Near the floor beside a machine, cables leave two conduits and pass through a small box into an energy chain, and this box needs a lid that closes its top and both open ends against chips. From the middle of the underside of the box's floor, its sides stand at ±75 mm across and end at ±78.5 mm along; their inturned lips are 24 mm wide with tops 89 mm up, and have M4 threads at ±58 mm across and ±67 mm along. The lid carries the conduits' two upright M50 fittings, 8 mm across and at -40 and +30 mm along, with nuts 60 mm over flats, while the chain's section beyond the positive end spans 3 to 63 mm across and 3 to 59 mm up; the cables are already laid when the lid goes on, and 200 lids are needed a year.

One U shape covers all three open sides, and a foam lining keeps chips out at the ends. The top and two end walls are a single piece of 3 mm DC01, laser-cut and bent twice, 170 mm long, 150 mm wide and 92 mm high. The end walls stand 3.5 mm clear of the box's sides, so steel does not rub on steel as the lid goes on.

The cables are in place first, so the opening toward the chain runs out through the wall's lower edge. It is 75 mm wide and 62 mm high, which clears the chain's section all round. But the chain stays outside the wall, so only the cables fill this opening, and bare steel would let chips in around them, as it would through the 3.5 mm slits at the box's sides. So a lining of soft self-adhesive EPDM foam, 150 x 89 mm and 5 mm thick, is stuck inside each end wall, where the box's edges squeeze it to 3.5 mm. Its lower inner edge is bevelled by 2 mm, which leaves 3 mm there, so it slips past the ends of the box's lips and does not catch on them. Toward the chain it is slit from its lower edge for the cables, and offcuts of the foam, tucked under and between the cables before the lid goes on, fill what the slits leave open.

The conduit holes are 50.5 mm, with 19.5 mm of metal between them. The nuts beneath reach 43 mm across at most and so miss the box's lips, which begin at 51 mm. Four 4.5 mm holes take the M4 screws. When these are out, the lid lifts off with both conduits still attached.

The model, in build123d:

```python
"""Box lid."""

from build123d import *

CLEAR = {3: 3.4, 4: 4.5, 5: 5.5, 6: 6.6, 8: 9, 10: 11}
THICK_SHEET = 3
TRAY_X = -925
TRAY_W = 150
TRAY_Z = 40
BOX_Y, BOX_L, BOX_H, BOX_LIP = -165, 170, 92, 24
CONDUIT_D = 50
CONDUIT_Y = (-205, -135)
X_CHAIN = (60, 56)
TURN = {"+x": Rot(0, 90, 0), "-x": Rot(0, -90, 0), "+y": Rot(-90, 0, 0), "-y": Rot(90, 0, 0), "+z": Rot(0, 0, 0), "-z": Rot(180, 0, 0)}
CUT = Mode.SUBTRACT


def spots(way, points):
    """Places on a face that looks this way: holes go in there, and screw heads bear there."""
    return [Pos(*p) * TURN[way] for p in points]


def within(frames, places):
    return [f * p for f in (frames if isinstance(frames, list) else [frames]) for p in places]


def grid(a, b, z=0):
    return [(i * a / 2, j * b / 2, z) for i in (-1, 1) for j in (-1, 1)]


def outline(points, *holes):
    """A face through (x, y) or (x, y, corner radius), less the holes given in the same way."""
    with BuildSketch() as face:
        for corners, mode in ((points, Mode.ADD), *((h, CUT) for h in holes)):
            area = sum(a[0] * b[1] - a[1] * b[0] for a, b in zip(corners, [*corners[1:], corners[0]]))
            Polygon(*[p[:2] for p in (corners if area > 0 else corners[::-1])], align=None, mode=mode)
            for r in {p[2] for p in corners if len(p) > 2 and p[2]}:
                fillet([face.vertices().sort_by_distance((*p[:2], 0))[0] for p in corners if p[2:] == (r,)], r)
    return face.sketch


def folded(corners, t):
    """The section of a bent sheet: one face runs through the corners, and the metal lies to its left."""
    points = [Vector(*p) for p in corners]
    ways = [(b - a).normalized() for a, b in zip(points, points[1:])]
    near, far = [], []
    for p, a, b in zip(points, [ways[0], *ways], [*ways, ways[-1]]):
        q, turn = p + Vector(-a.Y - b.Y, a.X + b.X) * (t / (1 + a.dot(b))), a.cross(b).Z
        radii = (0, 0) if abs(turn) < 1e-6 else (2 * t, t) if turn > 0 else (t, 2 * t)
        near.append((p.X, p.Y, radii[0]))
        far.append((q.X, q.Y, radii[1]))
    return outline(near + far[::-1])


def prism(section, axis, start, end, mode=Mode.ADD):
    """Extrudes a section along an axis. It is drawn in (y, z) for x, in (x, z) for y and in (x, y) for z."""
    plane, way = {"x": (Plane.YZ.offset(start), (1, 0, 0)), "y": (Plane.XZ.offset(-start), (0, 1, 0)), "z": (Plane.XY.offset(start), (0, 0, 1))}[axis]
    extrude(plane * (outline(section) if isinstance(section, list) else section), end - start, dir=way, mode=mode)


def block(x0, x1, y0, y1, z0, z1, mode=Mode.ADD):
    with Locations(((x0 + x1) / 2, (y0 + y1) / 2, (z0 + z1) / 2)):
        Box(abs(x1 - x0), abs(y1 - y0), abs(z1 - z0), mode=mode)


def drill(places, d, depth):
    with Locations(*places):
        Cylinder(d / 2, depth, align=(Align.CENTER, Align.CENTER, Align.MAX), mode=CUT)


def clear(places, size, depth):
    drill(places, CLEAR[size], depth)


def local(frame, places):
    """The places as seen from a piece that stands at this frame."""
    return within(frame.inverse(), places)


BOX = Pos(TRAY_X, BOX_Y, TRAY_Z)
BOX_SCREWS = spots("+z", grid(TRAY_W - 2 * BOX_LIP + 14, BOX_L - 36, BOX_H))
CONDUITS = [Pos(TRAY_X + 8, y, TRAY_Z + BOX_H) for y in CONDUIT_Y]

with BuildPart() as lid:
    prism(folded([(BOX_L / 2, 0), (BOX_L / 2, BOX_H), (-BOX_L / 2, BOX_H), (-BOX_L / 2, 0)], THICK_SHEET), "x", -TRAY_W / 2, TRAY_W / 2)
    clear(BOX_SCREWS, 4, THICK_SHEET)
    drill(local(BOX, CONDUITS), CONDUIT_D + 0.5, THICK_SHEET)
    block(-10, TRAY_W / 2 - 10, BOX_L / 2 - THICK_SHEET, BOX_L / 2, 0, X_CHAIN[1] + 6, CUT)  # for the cables; a foam lining, 5 thick, is stuck inside each end wall

result = lid.part
```
